- Job: a current-carrying spring that presses a relay's moving contact against one fixed contact or the other.
- Datum: the armature's hinge edge, with the armature drawn in.
- Holding: a plastic carrier is moulded round it from 3.2 to 8.4 mm below the edge, on a plane 3.2 mm forward.
- Contact: a double-faced silver rivet, 2.4 mm across with a 1.2 mm shank, centred 20 mm below the edge and 2.5 mm forward.
- Force: 0.1 to 0.3 N when the contact is pushed aside by 0.3 mm, for every switching of the relay's life.
- Lead: a stranded AWG20 wire is hooked in and welded above the carrier. It leaves rearward, where a plastic wall stands 2.8 mm forward of the edge.
- Current: 10 A. Neighbouring arms are at 4.4 mm pitch, at 250 V AC.
- Number: 2,000,000 a year.

One strip has to be spring and conductor, which points to beryllium copper, stamped in a progressive die. I choose 0.25 x 2.4 mm. From the carrier to the contact it is free over 11.6 mm, so its rate is 3 x 130,000 x 0.0031 / 11.6³ = 0.8 N/mm. Pushed aside by 0.3 mm it gives about 0.23 N, with roughly 110 MPa at the root, low for this alloy.

The contact sits 0.7 mm behind the carrier's plane, so the leaf is set back by 3.9 degrees, 1 mm below the plastic. The strip runs 1.5 mm past the contact's centre, just beyond its head.

Inside the carrier a 0.7 mm hole lets the plastic flow through and lock the arm. It also leaves the narrowest path between lead and contact, 0.43 mm² or 24 A/mm² at 10 A, which a heating test has to clear.

At the top a tab with a 1 mm eye takes the lead's strands. It leans forward by 20 degrees to make room for the weld in front of the wall.

The model, in FreeCAD:

```python
"""Contact arm. Origin in the strip's middle, level with the hinge."""

import FreeCAD as App
import Part
from FreeCAD import Vector

SMALL_HOLE = 1
RIVET_D = 1.2
ARM_T, ARM_W, ARM_BEND_Z, ARM_BEND, ARM_BEND_R, ARM_TAB, ARM_EYE = 0.25, 2.4, 1.9, 20, 0.75, 1.85, 1
ARM_SET_Z, ARM_SET, ARM_L, ARM_END = -9.4, 3.9, 10.6, 1.5
ARM_MID_R = ARM_BEND_R + ARM_T / 2
ARM_LEAF = App.Placement(
    Vector(-ARM_MID_R, 0, ARM_SET_Z), App.Rotation(Vector(0, 1, 0), ARM_SET)
) * App.Placement(Vector(ARM_MID_R, 0, 0), App.Rotation())
ARM_TOP = App.Placement(
    Vector(ARM_MID_R, 0, ARM_BEND_Z), App.Rotation(Vector(0, 1, 0), ARM_BEND)
) * App.Placement(Vector(-ARM_MID_R, 0, 0), App.Rotation())
ARM_ANCHOR_Z, ARM_ANCHOR_D = -6.5, 0.7


def plate(bottom, top):
    """A flat length of the strip, upright between two heights."""
    return Part.makeBox(ARM_T, ARM_W, top - bottom, Vector(-ARM_T / 2, -ARM_W / 2, bottom))


def hole(diameter, z):
    """The cutter for a hole through a plate."""
    return Part.makeCylinder(diameter / 2, 2 * ARM_T, Vector(-ARM_T, 0, z), Vector(1, 0, 0))


strip = plate(ARM_SET_Z, ARM_BEND_Z)
top_face = max(strip.Faces, key=lambda f: f.CenterOfMass.z)
bottom_face = min(strip.Faces, key=lambda f: f.CenterOfMass.z)
top_bend = top_face.revolve(Vector(ARM_MID_R, 0, ARM_BEND_Z), Vector(0, 1, 0), ARM_BEND)
bottom_bend = bottom_face.revolve(Vector(-ARM_MID_R, 0, ARM_SET_Z), Vector(0, 1, 0), ARM_SET)
strip = strip.cut(hole(ARM_ANCHOR_D, ARM_ANCHOR_Z))  # the carrier flows through it

# the tab, with an eye for the lead's strands
tab = plate(0, ARM_TAB).cut(hole(SMALL_HOLE, ARM_EYE))
tab = tab.transformed(ARM_TOP.toMatrix())

# the leaf that springs
leaf = plate(-ARM_L - ARM_END, 0)
corners = [
    e for e in leaf.Edges
    if e.CenterOfMass.z < -ARM_L - ARM_END + 0.01 and abs(e.CenterOfMass.y) > ARM_W / 2 - 0.01
]
leaf = leaf.makeFillet(0.4, corners).cut(hole(RIVET_D, -ARM_L))
leaf = leaf.transformed(ARM_LEAF.toMatrix())

result = strip.multiFuse([top_bend, tab, bottom_bend, leaf]).removeSplitter()
Part.show(result)
```
